This part carries a robot forearm and turns it by a belt pulley. Taking the forearm's flat back as zero, the stack along the axis is: a bearing of 8 mm bore at 11 to 18 mm, a pulley of 8 mm bore at 23 to 44 mm with a 3 x 3 x 16 mm key at its middle, and a second such bearing at 49 to 56 mm, with 5 mm spacers, their 8.2 mm bores countersunk to 9 mm at both ends, filling the gaps from 6 mm on and an M8 locknut 9.2 mm high, tightened to 6 N m, clamping all of it. The forearm's 3 mm web offers two M4 clearance holes and two 4 mm pin holes on a 14 mm circle, the pins 60 degrees anticlockwise from the screws as seen from the pulley, inside a 22.2 mm recess; torque peaks at 5 N m and the belt pulls 330 N at 30.5 mm. Fifty are needed a year.

One turned piece does it: a 22 mm flange, 6 mm thick, and a 7.98 mm shaft, 67 mm long overall. Free-cutting steel turns and threads easily and is strong enough.

Between the bearings the belt bends the shaft with 330 x 16 x 22 / 38 = 3.1 N m. Counting only the 6.2 mm left under the keyseat, bending gives 131 MPa and torque 107 MPa. The nut's pull, roughly 6 / (0.2 x 0.008) = 3,750 N, adds 124 MPa of tension. Together that is about 315 MPa, below the bar's yield of roughly 375.

The flange's four holes share the 14 mm circle. Two are tapped M4 to hold the forearm on. Two take spring pins, which carry the torque at 5,000 / 14 = 357 N each, so the screws need not.

A 0.5 mm fillet eases the corner at the flange. The thread takes the last 11 mm, with a 6.4 mm relief before it so that the nut clamps the stack fully.

CAD program (CadQuery, mm):

```python
"""Elbow axle."""

import math
import cadquery as cq

SPRING_D = 4
KEY_W = 3
KEY_L = 16
KEY_SEAT = 1.8
LEAD_IN = 0.5
SHAFT_D = 8
WEB_Z = -42
PULLEY_FACE = 12
PULLEY_FLANGE_T = 1.5
PULLEY_HUB_L = 6
PULLEY_L = PULLEY_HUB_L + 2 * PULLEY_FLANGE_T + PULLEY_FACE
BALL_T = 7
THRUST_WASHER = 1
THRUST_CAGE = 2
SPACER_L = 5
DISC_T = 7
AXLE_D, AXLE_FLANGE_D, AXLE_FLANGE_T, AXLE_SCREW, AXLE_CHAMFER, AXLE_FILLET = 7.98, 22, 6, 7, 0.8, 0.5
AXLE_THREAD_L, AXLE_RELIEF_D, AXLE_RELIEF_L, AXLE_PIN_ANGLE = 11, 6.4, 2, 60
DISC_Z = WEB_Z + BALL_T + 2 * THRUST_WASHER + THRUST_CAGE
FORE_Z = DISC_Z + DISC_T
PULLEY_FRONT = WEB_Z - SPACER_L
PULLEY_BACK = PULLEY_FRONT - PULLEY_L
REAR_BALL_Z = PULLEY_BACK - SPACER_L - BALL_T
AXLE_L = FORE_Z - REAR_BALL_Z + AXLE_THREAD_L
AXLE_KEY_Z = FORE_Z - PULLEY_FRONT + PULLEY_L / 2


def polar(r, angle):
    return r * math.cos(math.radians(angle)), r * math.sin(math.radians(angle))


def post(d, z0, z1, at=((0, 0),)):
    return cq.Workplane("XY", origin=(0, 0, z0)).pushPoints(at).circle(d / 2).extrude(z1 - z0)


def radial(z):
    """Looks from the axis toward the key."""
    return cq.Workplane(cq.Plane(origin=(0, 0, z), xDir=(0, 0, -1), normal=(1, 0, 0)))


AXLE_PINS = [polar(side * AXLE_SCREW, AXLE_PIN_ANGLE) for side in (-1, 1)]
AXLE_HOLES = [(-AXLE_SCREW, 0), (AXLE_SCREW, 0)]
AXLE_KEY = (
    radial(AXLE_KEY_Z)
    .workplane(offset=SHAFT_D / 2 - KEY_SEAT)
    .slot2D(KEY_L, KEY_W)
    .extrude(KEY_W)
)

relief = AXLE_L - AXLE_THREAD_L
r, neck = AXLE_D / 2, AXLE_RELIEF_D / 2
axle = (
    cq.Workplane("XZ")
    .lineTo(AXLE_FLANGE_D / 2 - LEAD_IN, 0)
    .lineTo(AXLE_FLANGE_D / 2, LEAD_IN)
    .lineTo(AXLE_FLANGE_D / 2, AXLE_FLANGE_T - LEAD_IN)
    .lineTo(AXLE_FLANGE_D / 2 - LEAD_IN, AXLE_FLANGE_T)
    .lineTo(r + AXLE_FILLET, AXLE_FLANGE_T)
    .tangentArcPoint((-AXLE_FILLET, AXLE_FILLET))
    .lineTo(r, relief - AXLE_RELIEF_L)
    .lineTo(neck, relief - AXLE_RELIEF_L)
    .lineTo(neck, relief)
    .lineTo(r, relief)
    .lineTo(r, AXLE_L - AXLE_CHAMFER)
    .lineTo(r - AXLE_CHAMFER, AXLE_L)
    .lineTo(0, AXLE_L)
    .close()
    .revolve(360, (0, 0, 0), (0, 1, 0))
    .cut(AXLE_KEY)
    .cut(post(4, 0, AXLE_FLANGE_T, AXLE_HOLES))
    .cut(post(SPRING_D, 0, AXLE_FLANGE_T, AXLE_PINS))
)

result = axle
```
